- Two of these hang a car's wiper drive on its body bolts and keep motor hum out of the cabin.
- Each sits in a 4 mm thick metal eye with an 18 mm hole. The hole is open to the edge through a throat of about 15.5 mm, and the mount is pushed in that way by hand.
- Through its middle goes a steel sleeve, 9.6 mm outside and 15 mm long under a 22 mm flange, which takes the M6 bolt's clamping force.
- One of the eyes is recessed, with room for 25.4 mm across.
- Load: a share of a 2.2 kg unit, shaken by the road. With the blade jammed, 28 N m over 449 mm between the bolts adds about 62 N sideways.
- Outdoors under the cowl: water, ozone, -40 to 80 °C.
- 400,000 a year.

Hum has to be stopped between eye and sleeve, so the part is soft all round: EPDM rubber, which stands ozone, water and cold.

It is a spool. The 18 mm neck fills the hole, and a 4 mm groove takes the plate. The neck squeezes about 2.5 mm to pass the throat, then springs out and stays. Flanges 25 mm across overlap the hole's edge by 3.5 mm, so the unit can't pull through along the bolt.

The bore is 9 mm, 0.6 under the sleeve, and grips it without glue. At 15 mm the spool is as long as the sleeve, so the bolt clamps steel and the rubber isn't crushed. In a jam the neck carries 62 / (18 x 4) = 0.9 MPa.

Both ends are alike, so it can't go in upside down. It is pressed in halves that part through the axis, round a core pin, because the groove would lock in a mould that opened along it.

The model, in OpenSCAD:

```openscad
// Grommet.

$fn = 96;

GROMMET_D = 25;
GROMMET_H = 15;
GROMMET_NECK = 18;
GROMMET_GAP = 4;
SLEEVE_D = 9.6;
GROMMET_BORE = SLEEVE_D - 0.6;

RIM_FILLET = 1.2;
GROOVE_FILLET = 0.6;

// Half section of the upper flange, its outer corners rounded
module flange_profile() {
    hull() {
        translate([GROMMET_BORE / 2, GROMMET_GAP / 2])
            square([(GROMMET_NECK - GROMMET_BORE) / 2, (GROMMET_H - GROMMET_GAP) / 2]);
        translate([GROMMET_D / 2 - RIM_FILLET, GROMMET_H / 2 - RIM_FILLET])
            circle(r = RIM_FILLET);
        translate([GROMMET_D / 2 - GROOVE_FILLET, GROMMET_GAP / 2 + GROOVE_FILLET])
            circle(r = GROOVE_FILLET);
    }
}

module grommet() {
    rotate_extrude() {
        // Neck, running through both flanges
        translate([GROMMET_BORE / 2, -GROMMET_H / 2])
            square([(GROMMET_NECK - GROMMET_BORE) / 2, GROMMET_H]);
        flange_profile();
        mirror([0, 1]) flange_profile();
    }
}

grommet();
```
